We need the rails that tie front and rear legs together on each side of a heavy shielded cabinet's stand. The legs are 100 mm square steel hollow sections with 12 mm outside corner radii, and their facing sides are 791 mm apart. Each side has two rails, centred on the legs' width, at 120 and 820 mm above the floor. The legs carry the cabinet's weight, about 6.3 t; the rails keep the stand from racking. If the cabinet is pushed along its depth with a tenth of its weight, one rail end may see up to 1.4 kN m. Indoors, dry. 80 a year.

This is a plain strut with stiff ends, so a length of S235 square hollow section does it, sawn square at both ends to 791 mm. It needs no holes and no end plates.

The leg sets the section. Between its corner radii it has 100 − 2 × 12 = 76 mm of flat. A 70 mm tube lands wholly on that flat and leaves 3 mm each side for the weld; an 80 mm tube would hang over the radii and leave a gap to fill.

The wall is 5 mm. With its rounded corners the section modulus is about 24,200 mm³, and 1.4 kN m gives 58 MPa, less than a quarter of the steel's 235 MPa yield. Both levels and both sides take the same rail, so one saw stop serves all 80.

CAD program (CadQuery, mm):

```python
"""Side rail."""

import cadquery as cq

DEPTH = 1078
SKIN = 2
HOOD_FRONT = -25
REAR = DEPTH + HOOD_FRONT - SKIN
LEG = 100
RAIL = 70
FRAME_FRONT = 60


def square(w, r, height):
    return (
        cq.Workplane("XY")
        .rect(w, w)
        .extrude(height)
        .edges("|Z")
        .fillet(r)
    )


def box_tube(wide, wall, end):
    return square(wide, 2 * wall, end).cut(square(wide - 2 * wall, wall, end))


def make_side_rail():
    return box_tube(RAIL, 5, REAR - FRAME_FRONT - 2 * LEG)


result = make_side_rail()
```
